Each shaft end of a rail trolley runs in a two-bolt flange bearing on the inside of a 3 mm beam web, and this part backs the web on the outside. Take the shaft's axis as datum. The web has a 40 mm slot, open at the bottom and round at the top about the axis, through which the finished 30 mm shaft comes up. The bearing's M10 × 30 screws sit 58.25 mm to each side, level with the axis. They pass a 2 mm washer, the 14 mm flange and the web before they reach this part. The worst bearing load is about 10 kN radially. From 4 mm outside the web a 34 mm spacer turns with the shaft, and the roller's face is 14 mm from the web. Eight per trolley makes 2,400 a year.

The screws reach 30 − 2 − 14 − 3 = 11 mm past the web. A 10 mm plate uses nearly all of that as M10 thread and stays 4 mm clear of the roller. It also takes the side load off the thin web: 5 kN per screw over 3 × 10 mm is 167 MPa in the web alone, but 50 MPa over the pad's 10 mm.

The pad is laser-cut S235 with both holes tapped, and it is welded to the web. With 2,400 a year, one flat part that fits all eight places keeps the cutting simple. It is an arch with the same 40 mm slot as the web, so the shaft still comes up from below and the spacer has 3 mm all round. Over the slot the arch is 18 mm deep and ties the two halves of the cut web together. The ends run out to 73 mm, past the screws, and all outer corners but the slot's lower edges are rounded.

CAD program (FreeCAD, mm):

```python
"""Bearing pad. Tapped doubler behind each flange bearing"""

import FreeCAD as App
import Part
from FreeCAD import Vector

SHAFT_SLOT = 40
BEARING_BOLTS = 116.5
PAD = 10
X = Vector(1, 0, 0)

corners = [(-73, -15), (73, -15), (73, 15), (25, 38), (-25, 38), (-73, 15)]
points = [Vector(-PAD / 2, y, z) for y, z in corners]
pad = Part.Face(Part.makePolygon(points + points[:1])).extrude(X * PAD)

# Edges running through the thickness have their centres at x = 0
side_edges = [e for e in pad.Edges if abs(e.CenterOfMass.x) < 0.01 and abs(e.CenterOfMass.y) > 72.9]
pad = pad.makeFillet(6, side_edges)
top_edges = [e for e in pad.Edges if abs(e.CenterOfMass.x) < 0.01 and e.CenterOfMass.z > 37.9]
pad = pad.makeFillet(10, top_edges)

# Shaft slot, open at the bottom
r = SHAFT_SLOT / 2
left, top, right = Vector(-PAD / 2, -r, 0), Vector(-PAD / 2, 0, r), Vector(-PAD / 2, r, 0)
low_left, low_right = Vector(-PAD / 2, -r, -30), Vector(-PAD / 2, r, -30)
slot = Part.Wire([
    Part.Arc(left, top, right).toShape(),
    Part.LineSegment(right, low_right).toShape(),
    Part.LineSegment(low_right, low_left).toShape(),
    Part.LineSegment(low_left, left).toShape(),
])
pad = pad.cut(Part.Face(slot).extrude(X * PAD))

for y in (-BEARING_BOLTS / 2, BEARING_BOLTS / 2):
    pad = pad.cut(Part.makeCylinder(10 / 2, PAD, Vector(-PAD / 2, y, 0), X))

result = pad
Part.show(result)
```
